Inside a robot's wrist, two short shafts each carry a bevel gear at one end and a spur gear at the other. This piece holds one such shaft in the aluminium frame. From the frame's face inward, the frame has a 50 mm H7 bore, at least 30 mm deep. In one of the two places a 50 mm support bearing follows from 32 to 44 mm and must slide on, then a 50 mm lip seal from 44.5 to 49.5. The bevel gear starts at 52 mm and thrusts outward with up to 290 N. The shaft runs in two 20 × 32 × 7 bearings. Outside the face, the spur gear starts at 9 mm, and a 28 mm collar stands 44 mm from the bore's axis. The frame is built at 20 °C and reaches 80 °C. 120 a year.

Both bearing seats must share one axis with the outside, so this is a sleeve turned from C45 bar.

There is little room for screws, so it is pressed in: 50.06 mm over a length of 30. Warming by 60 °C opens the aluminium by about 50 × 11.5 × 10⁻⁶ × 60 = 0.035 mm more than the steel, which leaves 0.025 mm of grip at best and none at the top of H7. Nothing else holds it, so each is ground 0.06 mm over its own measured bore, which keeps the 0.025 mm.

The nose beyond is 49.98 mm, so the support bearing slides on, and the seal's land is 49.94 mm. A flange of 58 mm, 6 mm thick, stops the sleeve on the frame and clears the neighbouring collar by 1 mm.

The 32 mm seats lie at the two ends, with a 29 mm bore between. Five of the outer seat's 7 mm lie inside the press fit, which closes them by up to 0.02 mm; from a plain 32 mm, that can take all the bearing's play. So the outer seat is bored to 32.02 mm before the sleeve is pressed in. A snap-ring groove outside the outer bearing takes the bevel gear's thrust, and the inner bearing can float.

CAD program (build123d, mm):

```python
"""Cartridge, along z from the point where the bevel gears' axes meet. The frame's face lies at z = 86, and inward is toward z = 0."""

from build123d import *

HEAVY_PRESS = 0.06
SEAT_CLOSING = 0.02  # the press fit closes the outer bearing's seat by so much, at most
PLAY, SLIP = 0.06, 0.02  # the seal's land is so much under 50, and the nose on which the support bearing slides
END_GAP = 0.5  # a shaft ends so far short of its gear's face, and a floating bearing of its floor
JOINT_SEAL = (50, 62, 5)
MITRE_L = 34
HUB_RIGHT = -54
RIGHT_CHEEK = (-122, -58)
CHAMBER_FLOOR = -86
CHEEK_RING = (96, 2)
CARTRIDGE_D, CARTRIDGE_FROM, CARTRIDGE_FLANGE, CARTRIDGE_BORE = 50, MITRE_L, (58, 6), 29
CROSS_SUNK = 4
BEARINGS = {"6004": (20, 42, 12), "6005": (25, 47, 12), "6804": (20, 32, 7), "6807": (35, 47, 7), "6901": (12, 24, 6), "6906": (30, 47, 9), "6907": (35, 55, 10),
            "61910": (50, 72, 12), "61820": (100, 125, 13)}
SNAP_RINGS, CLIP_PLAY = {24: (21.3, 24.8, 1), 32: (29.3, 32.8, 1), 42: (38.6, 43.2, 1.5)}, 0.1  # for these bores: inside, groove, thickness; a groove is so much wider than its ring


def outline(points, plane=Plane.XY):
    """A sketch through corners (u, v), or (u, v, radius) where one is rounded."""
    with BuildSketch(plane) as sketch:
        with BuildLine():
            Polyline(*[p[:2] for p in points], close=True)
        make_face()
        for u, v, radius in (p for p in points if len(p) == 3):
            fillet(sketch.vertices().sort_by_distance((u, v, 0))[0], radius)
    return sketch.sketch


def rectangle(u0, u1, v0, v1, radius=0):
    return [(u, v, radius) if radius else (u, v) for u, v in ((u0, v0), (u1, v0), (u1, v1), (u0, v1))]


def turned(profile, plane=Plane.XY):
    """The solid of a profile (radius, height) about the plane's normal."""
    with BuildPart() as part:
        revolve(outline(profile, Plane(plane.origin, plane.x_dir, -plane.y_dir)), Axis(plane.origin, plane.z_dir))
    return part.part


def disc(d, low, high, plane=Plane.XY, bore=0):
    return turned(rectangle(bore / 2, d / 2, low, high), plane)


def cut(*tools):
    add(list(tools), mode=Mode.SUBTRACT)


def snap_groove(d, face, way):
    """Lower wall, width and root diameter of a snap ring's groove in a bore, beside a bearing's face; way: the side on which the ring lies."""
    _, root, thickness = SNAP_RINGS[d]
    width = thickness + CLIP_PLAY
    return min(face, face + way * width), width, root


def groove_ring(groove, plane=Plane.XY):
    start, width, root = groove
    return disc(root, start, start + width, plane)


CARTRIDGE_END = CARTRIDGE_FLANGE[1] - CHAMBER_FLOOR
CROSS_SPAN = (CARTRIDGE_FROM + BEARINGS["6804"][2], CARTRIDGE_END - CROSS_SUNK - BEARINGS["6804"][2])
CARTRIDGE_NOSE_R, CARTRIDGE_R, CARTRIDGE_SEAT_R = (CARTRIDGE_D - SLIP) / 2, (CARTRIDGE_D + HEAVY_PRESS) / 2, BEARINGS["6804"][1] / 2
CARTRIDGE_OUTER_SEAT_R = CARTRIDGE_SEAT_R + SEAT_CLOSING / 2  # as bored, before the cartridge is pressed in
CARTRIDGE_LAND_R, CARTRIDGE_LAND_END = (JOINT_SEAL[0] - PLAY) / 2, -HUB_RIGHT - BEARINGS["61910"][2]
CARTRIDGE_OUTSIDE = [(CARTRIDGE_LAND_R - 0.6, CARTRIDGE_FROM), (CARTRIDGE_LAND_R, CARTRIDGE_FROM + 2), (CARTRIDGE_LAND_R, CARTRIDGE_LAND_END - 1), (CARTRIDGE_NOSE_R, CARTRIDGE_LAND_END),
                     (CARTRIDGE_NOSE_R, -HUB_RIGHT + 0.5), (CARTRIDGE_R, -RIGHT_CHEEK[1] - CHEEK_RING[1]),
                     (CARTRIDGE_R, -CHAMBER_FLOOR), (CARTRIDGE_FLANGE[0] / 2, -CHAMBER_FLOOR), (CARTRIDGE_FLANGE[0] / 2, CARTRIDGE_END)]
CARTRIDGE_INSIDE = [(CARTRIDGE_SEAT_R + 0.5, CARTRIDGE_FROM), (CARTRIDGE_SEAT_R, CARTRIDGE_FROM + 0.5), (CARTRIDGE_SEAT_R, CROSS_SPAN[0] + END_GAP), (CARTRIDGE_BORE / 2, CROSS_SPAN[0] + END_GAP),
                    (CARTRIDGE_BORE / 2, CROSS_SPAN[1]), (CARTRIDGE_OUTER_SEAT_R, CROSS_SPAN[1]), (CARTRIDGE_OUTER_SEAT_R, CARTRIDGE_END - 0.5), (CARTRIDGE_OUTER_SEAT_R + 0.5, CARTRIDGE_END)]
CARTRIDGE_GROOVE = snap_groove(BEARINGS["6804"][1], CARTRIDGE_END - CROSS_SUNK, 1)

with BuildPart() as cartridge:
    add(turned(CARTRIDGE_OUTSIDE + CARTRIDGE_INSIDE[::-1]))
    cut(groove_ring(CARTRIDGE_GROOVE))

result = cartridge.part
```
